Two rooms in the side of a pump's iron housing open through its end face and need one removable cover: one room damps the pulses, the other holds the blast filter. Air inside reaches 0.6 bar.

Positions are (sideways, up) from the shaft axis, in mm. The damping room's mouth lies between 84 and 121 sideways, the filter room's between 127 and 180; both run from -74 to -23 up, and outside 101.5 mm radius. M6 threads, 13 mm deep, wait at (130, -13), (178, -13), (178, -72), (124, -72) and (76, -72). The housing's face ends at 186 sideways, and at -80 and 60 up. A round casting of 93.5 mm radius sits on the axis beside the cover and must come off by itself.

The cover seals on a hard 0.5 mm gasket. It also closes the open end of the filter, 44 mm across at (155, -49), and presses it in by 1 mm. 400 pumps a year, one each.

Pressure on the two mouths is small: about 4,100 mm² x 0.06 N/mm² = 250 N, or some 50 N a screw. What the cover needs is stiffness, since a hard 0.5 mm gasket follows little unevenness and the widest gap between screws is 80 mm. I use 6 mm S235 plate, where even a plain strip across the 53 mm mouth sees under 4 MPa in bending.

A flat plate needs no tooling: it is laser cut, deburred and painted. Its plain inner face closes the filter's end as well.

The outline follows the housing's edges at 186 and -80 mm, which leaves 8 mm from the corner screw to each edge. A wing reaches in to 68 mm to cover the damping room and its last screw. The round cut-out has 95 mm radius, so the neighbouring casting clears by 1.5 mm and lifts off alone. Above the mouths the plate runs on to 54 mm. Corners are rounded to 6 mm, and five 6.6 mm holes take the screws.

CAD program (build123d, mm):

```python
"""Blast cover."""

from build123d import *

CLEAR = {6: 6.6, 8: 9, 10: 12}
JACKET_R = 93.5
CHEST_Y = 186
CHEST_BOTTOM = -80
BLAST_COVER_T, BLAST_COVER_CORNER = 6, (122, 54)
BLAST_WING = 68, -15  # how far its wing reaches in and up; the round cut-out takes the corner itself
BLAST_SCREWS = [(130, -13), (178, -13), (178, -72), (124, -72), (76, -72)]
Z = Vector(0, 0, 1)


def at_z(z, places):
    return [(x, y, z) for x, y in places]


def rods(places, way, d, length, mode=Mode.ADD):
    add([Solid.make_cylinder(d / 2, length, Plane(p, z_dir=way)) for p in places], mode=mode)


def holes(places, way, d, depth):
    rods(places, way, d, depth, Mode.SUBTRACT)


thickness = BLAST_COVER_T

(y, top), (wing_y, wing_z) = BLAST_COVER_CORNER, BLAST_WING
with BuildPart() as cover:
    with BuildSketch() as sketch:
        Polygon((wing_y, CHEST_BOTTOM), (CHEST_Y, CHEST_BOTTOM), (CHEST_Y, top), (y, top), (y, wing_z), (wing_y, wing_z), align=None)
        Circle(JACKET_R + 1.5, mode=Mode.SUBTRACT)
        fillet(sketch.vertices(), 6)
    extrude(amount=thickness)
    holes(at_z(0, BLAST_SCREWS), Z, CLEAR[6], thickness)

result = cover.part
```
